We need the floor of a racing quadcopter's electronics bay, 2,000 a year. Datum: frame centre, X forward, Y left.

Below lie four flat arms. Above stand four round posts, 5 mm across, at ±20.5, ±20.5; M3 screws come up through arm and floor into them. At full thrust each arm presses up with about 60 N right under its post.

M3 board screws pass on a 30.5 or 20 mm square. Two upright camera plates, 1.5 mm thick, are centred on y = ±14.75. Each has one foot, 4.4 mm long and 1.5 mm deep, centred on x = 26.3, which must sit without play and not touch the arm beneath. The camera between them pivots at x = 25.3 and swings down as it tilts. Guard the plates' front edges, at x = 28.5, from a hit.

Propellers sweep 63.5 mm round (±84.3, ±68.3). Keep it light, cheap and insulating.

The arms press up directly under the posts, so the load goes through the sheet as compression and hardly bends it. Phenolic laminate 2 mm thick is enough, and it keeps the 1.5 mm camera feet off the arms. It insulates the boards and is routed without tooling.

Each post gets an ear of 3.5 mm radius. At the front two noses reach x = 31.3, 2.8 mm ahead of the camera plates, and stay about 11 mm from the propellers. Between them a 15 mm radius hollow runs back to x = 23.9, so that the camera can swing down.

The foot slots are 5.4 x 1.6 mm with round ends. At the foot's corners the slot is only 4.36 mm long, so a 4.4 mm foot wedges there. Their upper rims have a lead-in.

Four triangular windows take out weight and leave 3.5 mm diagonal ribs toward the board holes. The post holes have lead-ins underneath, where the screws arrive.

CAD program (OpenSCAD, mm):

```openscad
// Deck plate. Lies on the arms, and carries the board stack and the camera plates.

$fn = 96;

DECK_T = 2;
CAGE_T = 1.5;  // camera plates
M3_HOLE = 3.2;  // ISO 273, fine
LEAD_IN = 0.3;  // on the foot slots from above, and on the post holes from below
POST_PITCH = 41;
STACK_PITCHES = [30.5, 20];  // the two standard flight controller patterns, M3
CAMERA_WIDTH = 28;  // full-size FPV camera
EAR_R = 3.5;
NOSE_X = 28.8;
NOSE_Y = 14.3;
NOSE_R = 2.5;
DECK_SIDE_R = 120;
DECK_FRONT_R = 15;
DECK_REAR_R = 45;
DECK_WINDOW_OUT = 11;  // from the centre to a window's long side
DECK_RIB = 3.5;
DECK_WINDOW_R = 1.3;
CAMERA_FRONT_X = 28.5;
TAB_W = 4.4;
TAB_PLAY = 0.1;  // across a slot's flanks, for the sheet's tolerance
TAB_SLOT_L = 5.4;
TAB_SLOT_W = CAGE_T + TAB_PLAY;
POST_XY = POST_PITCH / 2;
CAMERA_PLATE_Y = (CAMERA_WIDTH + CAGE_T) / 2;
FRONT_TAB_X = CAMERA_FRONT_X - TAB_W / 2;
ARC_STEPS = 48;  // segments in each arc of the outline
eps = 0.01;

function span(a, b) = [b[0] - a[0], b[1] - a[1]];

// The concave arc of that radius that blends arc a into arc b. An arc is [x, y, r], with r negative if it is concave.
function hollow(a, b, radius) =
    let (
        length = norm(span(a, b)),
        u = span(a, b) / length,
        to_a = a[2] + radius,
        to_b = b[2] + radius,
        along = (to_a^2 - to_b^2 + length^2) / (2 * length),
        aside = sign(to_a * to_b) * sqrt(to_a^2 - along^2)
    )
    [a[0] + u[0] * along + u[1] * aside, a[1] + u[1] * along - u[0] * aside, -radius];

// The direction of the outward normal where arc a passes into arc b.
function outward(a, b) =
    let (s = span(a, b), lean = (a[2] - b[2]) / norm(s))
    atan2(s[1], s[0]) - acos(max(-1, min(1, lean)));

function positive(angle) = (angle % 360 + 360) % 360;

// The points round a counter-clockwise chain of arcs; those that don't touch are joined by their common tangent.
function tangent_outline(arcs) =
    let (n = len(arcs))
    [
        for (i = [0 : n - 1])
            let (
                arc = arcs[i],
                start = outward(arcs[(i + n - 1) % n], arc),
                end = outward(arc, arcs[(i + 1) % n]),
                sweep = arc[2] > 0 ? positive(end - start) : -positive(start - end),
                skip = arc[2] > 0 ? 0 : 1  // a concave arc shares its ends with its neighbours
            )
            for (k = [skip : ARC_STEPS - skip])
                let (t = start + sweep * k / ARC_STEPS)
                [arc[0] + arc[2] * cos(t), arc[1] + arc[2] * sin(t)]
    ];

function mirrored(arc) = [arc[0], -arc[1], arc[2]];

// The plate's outline: two noses round the camera's recess, and an ear at each post.
module plate_outline(front_r, side_r, rear) {
    nose = [NOSE_X, NOSE_Y, NOSE_R];
    front_ear = [POST_XY, POST_XY, EAR_R];
    rear_ear = [-POST_XY, POST_XY, EAR_R];
    left = [nose, front_ear, hollow(front_ear, rear_ear, side_r), rear_ear];
    right = [for (i = [len(left) - 1 : -1 : 0]) mirrored(left[i])];
    polygon(tangent_outline(concat([hollow(mirrored(nose), nose, front_r)], left, [rear], right)));
}

module windows() {
    apex = DECK_RIB / sqrt(2);
    half_base = DECK_WINDOW_OUT - apex;
    for (angle = [0 : 90 : 270])
        rotate(angle)
            offset(r = DECK_WINDOW_R) offset(delta = -DECK_WINDOW_R)
                polygon([[apex, 0], [DECK_WINDOW_OUT, -half_base], [DECK_WINDOW_OUT, half_base]]);
}

module at_corners(pitch) {
    for (x = [-pitch / 2, pitch / 2], y = [-pitch / 2, pitch / 2])
        translate([x, y, 0]) children();
}

module hole() {
    translate([0, 0, -eps]) cylinder(h = DECK_T + 2 * eps, d = M3_HOLE);
}

module post_hole() {
    hole();
    translate([0, 0, -eps])
        cylinder(h = LEAD_IN + 2 * eps, r1 = M3_HOLE / 2 + LEAD_IN + eps, r2 = M3_HOLE / 2 - eps);
}

module slot_ends() {
    for (side = [-1, 1])
        translate([side * (TAB_SLOT_L - TAB_SLOT_W) / 2, 0, 0]) children();
}

module foot_slot() {
    hull() slot_ends()
        translate([0, 0, -eps]) cylinder(h = DECK_T + 2 * eps, d = TAB_SLOT_W);
    hull() slot_ends()
        translate([0, 0, DECK_T - LEAD_IN - eps])
            cylinder(h = LEAD_IN + 2 * eps, r1 = TAB_SLOT_W / 2 - eps, r2 = TAB_SLOT_W / 2 + LEAD_IN + eps);
}

rear_ear = [-POST_XY, POST_XY, EAR_R];

difference() {
    linear_extrude(DECK_T)
        difference() {
            plate_outline(DECK_FRONT_R, DECK_SIDE_R, hollow(rear_ear, mirrored(rear_ear), DECK_REAR_R));
            windows();
        }
    for (side = [-1, 1])
        translate([FRONT_TAB_X, side * CAMERA_PLATE_Y, 0]) foot_slot();  // for the camera plates' feet
    at_corners(POST_PITCH) post_hole();
    for (pitch = STACK_PITCHES)
        at_corners(pitch) hole();
}
```
